A tracked robot raises itself on swinging track arms, and this single-start, right-hand worm turns the bronze wheel on their shaft: module 4, 30 teeth, 20° pressure angle, 130 mm outside, 80 mm between axes. Measured along the worm from the mesh, two taper roller bearings of 25 x 52 x 16.25 mm have their inner faces at 43 mm each way, and on one side a gearmotor's 14 mm shaft with a 5 x 5 mm key reaches in to 60 mm, its case leaving room up to 90 mm. The worm enters through the 52 mm bearing bore, runs in grease, and must bear 12 kN along its axis and about 70 N m of torque; 200 are needed a year.

The wheel fixes the tooth form, and the 80 mm between axes leaves a pitch diameter of 40 mm. The tip is then 48 mm, which passes the 52 mm bore. The thread is 54 mm long; the wheel's tip circle, 128 mm in its middle plane, reaches past the worm's pitch line over only about 45 mm.

I turn it from 42CrMo4, cut the thread, harden it and grind its flanks and the journals, because it slides on bronze under 12 kN. The necks are 29.5 mm, just under the 30 mm thread root, so the tool runs out freely, but alone they would give each bearing too low a shoulder. Its flat would end at 28.5 mm, inside the neck's chamfer, where a bearing of this size asks for at least 31 mm, and the 12 kN pass through it. So the last 3 mm of each neck, from 40 to 43 mm, are a collar of 31.5 mm, its edges broken by only 0.2 mm. Its flat reaches 31.1 mm, and the collar still passes the wheel's teeth, which stand 16 mm from the worm's axis, when the worm is screwed in. The journals are 0.015 mm over 25 mm for a firm fit.

A separate coupling would lengthen the drive, so the motor's shaft plugs into a 27 mm deep socket in the long journal. Its key slot is milled through the 5.5 mm wall and stops at 60 mm, clear of the bearing, which ends at 59.25 mm.

CAD program (CadQuery, mm):

```python
"""Swing worm."""

import math
import cadquery as cq

LEAD_IN = 0.5  # chamfer on turned edges and bore mouths, but not on the collars
COLLAR_D, COLLAR_W, COLLAR_EDGE = 31.5, 3, 0.2  # the bearings' shoulders; they pass the wheel's teeth, 16 from the axis
FIRM_DRIVE = 0.015  # interference of a journal in a taper roller bearing, ISO 286 m6
KEYS = {8: (3, 3, 1.8, 1.4), 12: (4, 4, 2.5, 1.8), 14: (5, 5, 3, 2.3),
        30: (8, 7, 4, 3.3)}  # DIN 6885: width, height, depth in shaft, in hub
SWING = dict(module=4, teeth=30, d=40, thread=27, neck=29.5, seat=43, bearing=(25, 52, 16.25), end=86, shaft=14, socket=27,
             face=30, box=64, side=64, room=136, motor_z=93, motor=(60, 175), pilot=40, bolt=5, bolt_at=25, tight=FIRM_DRIVE, cap=(42, 7))
PRESSURE_ANGLE = 20

gear = SWING

module, journal = gear["module"], gear["bearing"][0] + gear["tight"]
lead, tip, root = math.pi * module, gear["d"] / 2 + module, gear["d"] / 2 - 1.25 * module
turns = math.ceil(gear["thread"] / lead + 0.5)
flank = [(r, lead / 4 + (r - gear["d"] / 2) * math.tan(math.radians(PRESSURE_ANGLE))) for r in (root, tip + 0.5)]

helix = cq.Wire.makeHelix(lead, lead, gear["d"] / 2)
groove = (
    cq.Workplane("XZ")
    .polyline(flank + [(r, -z) for r, z in flank[::-1]])
    .close()
    .sweep(helix, isFrenet=True)
)


def shoulder(end):
    """Half the section from a journal's end to the thread, as (radius, distance from the middle)."""
    seat, thread = gear["seat"], gear["thread"]
    return [
        (0, end),
        (journal / 2 - LEAD_IN, end),
        (journal / 2, end - LEAD_IN),
        (journal / 2, seat),
        (COLLAR_D / 2 - COLLAR_EDGE, seat),
        (COLLAR_D / 2, seat - COLLAR_EDGE),
        (COLLAR_D / 2, seat - COLLAR_W + COLLAR_EDGE),
        (COLLAR_D / 2 - COLLAR_EDGE, seat - COLLAR_W),
        (gear["neck"] / 2, seat - COLLAR_W),
        (gear["neck"] / 2, thread),
        (tip - LEAD_IN, thread),
        (tip, thread - LEAD_IN),
    ]


lower = [(r, -z) for r, z in shoulder(gear["seat"] + gear["bearing"][2])]
upper = shoulder(gear["end"])[::-1]
piece = cq.Workplane("YZ").polyline(lower + upper).close().revolve(360, (0, 0), (0, 1))

# A hole with a lead-in
piece = piece.faces(">Z").workplane(origin=(0, 0, gear["end"])).hole(gear["shaft"], gear["socket"])
piece = piece.faces(">Z").edges(cq.selectors.RadiusNthSelector(0)).chamfer(LEAD_IN)

for turn in range(-turns, turns):
    piece = piece.cut(groove.translate((0, 0, turn * lead)))

# Through the wall of the socket, toward +x, for the key of a gearmotor's shaft
width, _, depth, _ = KEYS[gear["shaft"]]
key_slot = (
    cq.Workplane("YZ", origin=(gear["shaft"] / 2 - depth, 0, gear["end"]))
    .slot2D(2 * (gear["socket"] - 1), width, 90)
    .extrude(gear["shaft"])
)

result = piece.cut(key_slot)
```
